Please design the front right arm of a folding quadcopter, 20,000 a year. Datum: hinge axis, z = 0 at the hub's top, x along the arm, y noseward.

- Pin 2.5 mm; its 8.4 mm head bears at z -12.6.
- From above enter a 6.6 mm boss that ends at z -2.75, a 6.5 mm cam and a 5.2 mm spring (60 N) seated at z -11.6. The cam slides but mustn't turn: slots 1.6 wide, floors 2.6 from the axis, at 112° and -68°.
- Motor: axis (81.7, 5.2), seat z -3.9, three M1.6 on a 9 mm circle.
- Lid at z -1.9, y -2.5 to 6.4; bosses down to z -6.4 at x 23 and 59, screwed from below.
- Body stop: y 5.9 at z -4.5, sloping 11°, x 4.8 to 7.4.
- Four leads, up to 0.7 mm, pass the hub's 116° fold.
- Leg: 6.85 from the motor axis at 75°, into a boot at z -41; holds a 15 x 3.8 antenna.

Loads: thrust 1.8 N, hand 16 N sideways at the motor, landing 6 N.

The hand's 16 N sizes the beam. I make it a channel, open under the lid, with 0.9 mm walls 7.2 mm high and on average 6.6 mm apart. Where the channel begins, 10 mm from the axis, each wall carries 16 x 72 / 6.6 = 175 N, or 27 MPa. Glass-filled nylon takes that; the hub, with its cuts, should be load-tested.

Injection moulding forms everything in one piece. The flanks lean 11°, to lie flat on the stop.

The 13.2 mm hub is two rings. The inner sleeve has a 6.8 mm pocket for boss, cam and spring, with two 1.4 mm keys for the cam's slots. Round it runs a groove, 8.4 to 11.5 mm in diameter, where the leads wind as the arm folds. Two webs tie the sleeve to the beam.

The keys' faces begin 2.8 mm from the axis, to clear the spring: with their draft they stand 5.45 mm apart at its seat, and a 5.2 mm spring may well be wound 0.1 mm larger. Begun at 2.7 mm, they would stand only 5.25 mm apart there, and such a spring would jam. They still reach 0.45 mm into the 6.5 mm cam.

Zigzag ribs on the channel's floor resist twist. They stop at z -5.6, under the leads. The leg is hollow for its top 16 mm, to take the antenna.

The part in CadQuery (millimetres):

```python
"""Front right arm."""

import math
import cadquery as cq

WALL = 1.0  # round the leg's hollow, and under the heads of the lid's screws
LEAST_DRAFT = 0.6
THIN_CORNER_R, ROOT_R = 0.5, 0.4  # inside corners: half of a wall of 1, and less at the roots of ribs
CLEAR_D = 2.1
HEAD_ROOM_D = 3.7
M16_CLEAR_D = 1.9
FRONT_PIVOT = (26.4, 37.5, 42)
FRONT_REACH = 81.7
HUB_D, HUB_H, HUB_FLOOR = 13.2, 12.6, 1
GROOVE_D, SLEEVE_D, POCKET_D = 11.5, 8.4, 6.8  # the leads wrap round the sleeve, the detent sits in the pocket
HUB_WEBS = (-14, -46)  # they carry the beam into the sleeve, where the leads never come
KEY_W, KEY_R, NOSE_ANGLE = 1.4, 2.8, 22  # the keys' draft takes 0.075 of KEY_R by the spring's seat
JOURNAL_Z = -1.4
LOBE_H = 1.35
PIN_BORE_D = 2.6
BEAM_Y, MOTOR_OFFSET = (-2.5, 6.4), 5.2
BEAM_TOP, BEAM_RIM, BEAM_BOTTOM, BEAM_WALL, BEAM_DRAFT = -0.8, -1.9, -9.1, 0.9, 11  # heights
ROOT_GUSSET = [  # under a front arm's root: height and outline
    (-2.4, [(3.2, -4.9, 0), (7.2, -2.35, 0), (19, -2.35, 0), (19, 0, 0), (3.2, 0, 0)]),
    (-10.9, [(3.2, -4.7, 0), (6.8, -2.2, 0), (9, -2, 0), (9, 0, 0), (3.2, 0, 0)]),
]
BEAM_RIBS, BEAM_RIB_Z = 4, -5.6
CHIN_X, CHIN_RISE = 62, 4.3  # from here the underside rises toward the motor
COVER_BEVEL, COVER_GAP = 20, 0.25
SEAT_D, SEAT_Z, SEAT_FLOOR = 19.4, -3.9, 1.3
FRONT_COVER = dict(seam=[(15.3, -2.5), (9.4, 3.45), (10.8, 6.4)], neck=11.3)  # root edge; radius about the motor of the arm's neck
COVER_SCREWS_X, COVER_SEAT_Z, COVER_PAD_L = (23, 59), -6.4, 5.2
LEAD_ANGLE, LEG_ANGLE = 195, 75
LEG_R, LEG_SIZE, LEG_DRAFT, LEG_CORE = 6.85, (4.8, 8.4), 1.6, 16  # front legs
BOOT_FLOOR = 1
MOTOR_PCD = 9


def tan(degrees):
    return math.tan(math.radians(degrees))


def polar(r, degrees, about=(0, 0)):
    return about[0] + r * math.cos(math.radians(degrees)), about[1] + r * math.sin(math.radians(degrees))


def rect(x0, x1, y0, y1, r=0):
    return [(x0, y0, r), (x1, y0, r), (x1, y1, r), (x0, y1, r)]


def outline(corners, inset=0, z=0):
    """A closed wire at height z through corners (x, y, radius), moved inward by inset."""
    points = [cq.Vector(x, y, z) for x, y, _ in corners]
    hand = math.copysign(1, sum(a.cross(b).z for a, b in zip(points, points[1:] + points[:1])))
    bends = []
    for k, (point, (_, _, r)) in enumerate(zip(points, corners)):
        come, go = (point - points[k - 1]).normalized(), (points[(k + 1) % len(points)] - point).normalized()
        turn = math.atan2(come.cross(go).z, come.dot(go))
        along = come + go
        inward = cq.Vector(-along.y, along.x, 0).normalized() * hand
        point = point + inward * (inset / math.cos(turn / 2))
        r = r and max(r - inset * math.copysign(1, turn * hand), 0.1)
        reach = r * math.tan(abs(turn) / 2)
        middle = point + (go - come).normalized() * (r / math.cos(turn / 2) - r) if r else point
        bends.append((point - come * reach, middle, point + go * reach, r))
    edges = []
    for (start, middle, end, r), following in zip(bends, bends[1:] + bends[:1]):
        if r:
            edges.append(cq.Edge.makeThreePointArc(start, middle, end))
        if (following[0] - end).Length > 1e-5:
            edges.append(cq.Edge.makeLine(end, following[0]))
    return cq.Wire.assembleEdges(edges)


def loft(*wires):
    return cq.Workplane(obj=cq.Solid.makeLoft(list(wires), True))


def prism(corners, z0, z1, draft=0, inset=0):
    """An outline at z0, drawn to z1 and narrowing by the draft."""
    return loft(outline(corners, inset, z0), outline(corners, inset + abs(z1 - z0) * tan(draft), z1))


def cone(at, d, z0, z1, draft):
    """A round boss or hole of diameter d at z0, narrowing toward z1 by the draft."""
    (low, r_low), (high, r_high) = sorted([(z0, d / 2), (z1, d / 2 - abs(z1 - z0) * tan(draft))])
    return cq.Workplane(obj=cq.Solid.makeCone(r_low, r_high, high - low, cq.Vector(*at, low), cq.Vector(0, 0, 1)))


def rooted(body, z, r=ROOT_R):
    """What stands of a boss, rib or wall on a level floor, with a radius at its root."""
    ground = cq.Workplane("XY", origin=(0, 0, z)).rect(400, 400).extrude(-50)
    joined = ground.union(body)
    root = [edge for face in joined.faces().vals() for wire in face.innerWires() for edge in wire.Edges()]
    return joined.newObject(root).fillet(r).cut(ground)


def arm_plan(reach):
    """Root, beam and motor seat, seen from above."""
    motor, r, inner, outer = (reach, MOTOR_OFFSET), SEAT_D / 2, -110, 155
    step = (outer - inner) / 3

    def neck(angle, y):
        return reach + (r - (y - MOTOR_OFFSET) * math.sin(math.radians(angle))) / math.cos(math.radians(angle))

    seat = [(*polar(r / math.cos(math.radians(step / 2)), inner + step * (k + 0.5), motor), r) for k in range(3)]
    return [(0, -5.4, 0), (3.2, -5.2, 0), (7.2, BEAM_Y[0], 3), (neck(inner, BEAM_Y[0]), BEAM_Y[0], 12), *seat, (neck(outer, BEAM_Y[1]), BEAM_Y[1], 3), (0, BEAM_Y[1], 0)]


def cover_plan(cover, reach):
    """All that lies outboard of the cover's root edge."""
    a, b, c = (cq.Vector(*p) for p in cover["seam"])
    a, c = a + (a - b).normalized() * 5, c + (c - b).normalized() * 3
    return [(b.x, b.y, 0.8), (a.x, a.y, 0), (a.x, -12, 0), (reach + 15, -12, 0), (reach + 15, 20, 0), (c.x, 20, 0), (c.x, c.y, 0)]


def leg_body(reach, z0, z1, inset=0):
    w, l = LEG_SIZE
    return (
        prism(rect(LEG_R - w / 2, LEG_R + w / 2, -l / 2, l / 2, w / 2 - 0.2), z0, z1, LEG_DRAFT, inset + (BEAM_RIM - z0) * tan(LEG_DRAFT))
        .rotate((0, 0, 0), (0, 0, 1), LEG_ANGLE)
        .translate((reach, MOTOR_OFFSET, 0))
    )


def motor_holes(about=(0, 0)):
    return [polar(MOTOR_PCD / 2, LEAD_ANGLE + 60 + 120 * k, about) for k in range(3)]


def arm_openings(reach, cover):
    """What is formed from below and breaks through: lead tunnels at the root and at the motor, and all holes."""
    motor, middle = (reach, MOTOR_OFFSET), sum(BEAM_Y) / 2
    seat = COVER_SEAT_Z - WALL

    def tunnel_under(x0, x1, bottom):
        top = BEAM_RIM - BEAM_WALL
        return loft(*(
            outline(rect(x0 - drop * tan(3.2), x1 + drop * tan(3), middle - 0.9 - drop * tan(12), middle + 0.9 + drop * tan(12), 0.5), z=top - drop)
            for drop in (0, top - bottom)
        ))

    return [
        tunnel_under(5.15, cover["seam"][1][0] + 5, -HUB_H - 1),
        tunnel_under(reach - cover["neck"] - 2.5, reach - 5.4, BEAM_BOTTOM - 0.4),
        cq.Workplane("XY", origin=(0, 0, -HUB_H - 1)).circle(PIN_BORE_D / 2).extrude(HUB_FLOOR + 1),
        cone(motor, 4.6, SEAT_Z - SEAT_FLOOR - 0.5, SEAT_Z, BEAM_DRAFT),
        *(cone(at, M16_CLEAR_D, SEAT_Z, SEAT_Z - SEAT_FLOOR - 0.1, -BEAM_DRAFT) for at in motor_holes(motor)),
        *(cone((x, middle), HEAD_ROOM_D - 0.2, seat, BEAM_BOTTOM - 1, -BEAM_DRAFT) for x in COVER_SCREWS_X),
        *(cone((x, middle), CLEAR_D - 0.1, COVER_SEAT_Z, seat - 0.1, -BEAM_DRAFT) for x in COVER_SCREWS_X),
    ]


def arm(reach, cover):
    """A hub, a channel for the leads and a cupped motor seat."""
    motor, plan = (reach, MOTOR_OFFSET), arm_plan(reach)
    floor, pocket_floor = BEAM_BOTTOM + WALL, HUB_FLOOR - HUB_H

    root = prism(plan, BEAM_RIM, BEAM_TOP, COVER_BEVEL).cut(prism(cover_plan(cover, reach), BEAM_RIM - 1, 0, inset=-COVER_GAP))

    first, second = COVER_SCREWS_X
    pad = COVER_PAD_L / 2 - BEAM_WALL - (BEAM_RIM - COVER_SEAT_Z) * tan(BEAM_DRAFT)

    def trough(x0, x1, z):
        return prism(rect(x0, x1, *BEAM_Y), BEAM_RIM + 0.01, z, BEAM_DRAFT, BEAM_WALL).faces("<Z").edges().fillet(THIN_CORNER_R)

    channel = (  # it is shallower at the two screws
        trough(0, reach, COVER_SEAT_Z)
        .union(trough(0, first - pad, floor))
        .union(trough(first + pad, second - pad, floor))
        .intersect(prism(cover_plan(cover, reach), BEAM_RIM + 1, floor - 1, BEAM_DRAFT, 0.5))
        .cut(cone(motor, 2 * cover["neck"], BEAM_RIM + 0.02, floor - 1, -BEAM_DRAFT))
    )
    zigzag = [(first + COVER_PAD_L / 2 + (second - first - COVER_PAD_L) * k / BEAM_RIBS, BEAM_Y[k % 2] + (1 - 2 * (k % 2))) for k in range(BEAM_RIBS + 1)]  # ribs against twist, under the leads
    for a, b in zip(zigzag, zigzag[1:]):
        channel = channel.cut(rooted(prism(strap(a, b, BEAM_WALL), BEAM_RIB_Z, floor - 1, -8.5), floor))

    groove = (
        cone((0, 0), GROOVE_D, 0.5, pocket_floor, LEAST_DRAFT)
        .cut(cone((0, 0), SLEEVE_D, 1, -HUB_H, -LEAST_DRAFT))
        .faces("<Z").edges().fillet(THIN_CORNER_R)
    )
    for angle in HUB_WEBS:
        web = prism(rect(POCKET_D / 2, HUB_D, -0.55, 0.55), BEAM_TOP, -HUB_H, -LEAST_DRAFT)
        groove = groove.cut(web.rotate((0, 0, 0), (0, 0, 1), angle))

    pocket = cone((0, 0), POCKET_D, 0.5, pocket_floor, 0.5).faces("<Z").edges().fillet(THIN_CORNER_R)
    for side in (1, -1):
        key = prism(rect(KEY_R, POCKET_D, -KEY_W / 2, KEY_W / 2), JOURNAL_Z - LOBE_H - 0.3, -HUB_H, -0.5)
        pocket = pocket.cut(key.rotate((0, 0, 0), (0, 0, 1), NOSE_ANGLE + side * 90))

    screw_room = (
        cone(motor, MOTOR_PCD + 4.1, SEAT_Z - SEAT_FLOOR, BEAM_BOTTOM - 1, -BEAM_DRAFT)
        .faces(">Z").edges().fillet(THIN_CORNER_R)
        .cut(leg_body(reach, BEAM_RIM, BEAM_BOTTOM - 2))
    )
    cup = cone(motor, SEAT_D - 2 * BEAM_WALL, BEAM_RIM + 0.01, SEAT_Z, BEAM_DRAFT).faces("<Z").edges().fillet(THIN_CORNER_R)

    chin = prism(rect(-10, 40, -20, 20), 0, -5).rotate((0, 0, 0), (0, 1, 0), -CHIN_RISE).translate((CHIN_X, 0, BEAM_BOTTOM))
    r = HUB_D / 2
    hub = (
        cq.Workplane("XZ")
        .polyline([(0, -HUB_H), (r - 0.7, -HUB_H), (r - 0.1, 0.6 - HUB_H), (r, BEAM_RIM), (r - 0.03, 0), (0, 0)])
        .close()
        .revolve(360, (0, 0, 0), (0, 1, 0))
    )
    part = (
        prism(plan, BEAM_RIM, BEAM_BOTTOM, BEAM_DRAFT)
        .union(root)
        .cut(chin)
        .union(hub)
        .union(loft(*(outline(corners, z=z) for z, corners in ROOT_GUSSET)))
        .union(leg_body(reach, BEAM_RIM, BOOT_FLOOR - FRONT_PIVOT[2]))
        .cut(leg_body(reach, SEAT_Z + 0.1, SEAT_Z - LEG_CORE, WALL + 0.05))
    )
    for hollow in (channel, groove, pocket, screw_room, cup, *arm_openings(reach, cover)):
        part = part.cut(hollow)
    return part


def strap(a, b, w):
    """Corners of a round-ended strip from a to b."""
    a, b = cq.Vector(*a), cq.Vector(*b)
    along = (b - a).normalized() * (w / 2)
    across = cq.Vector(-along.y, along.x)
    return [(p.x, p.y, w / 2) for p in (a - along - across, b + along - across, b + along + across, a - along + across)]


result = arm(FRONT_REACH, FRONT_COVER)
```
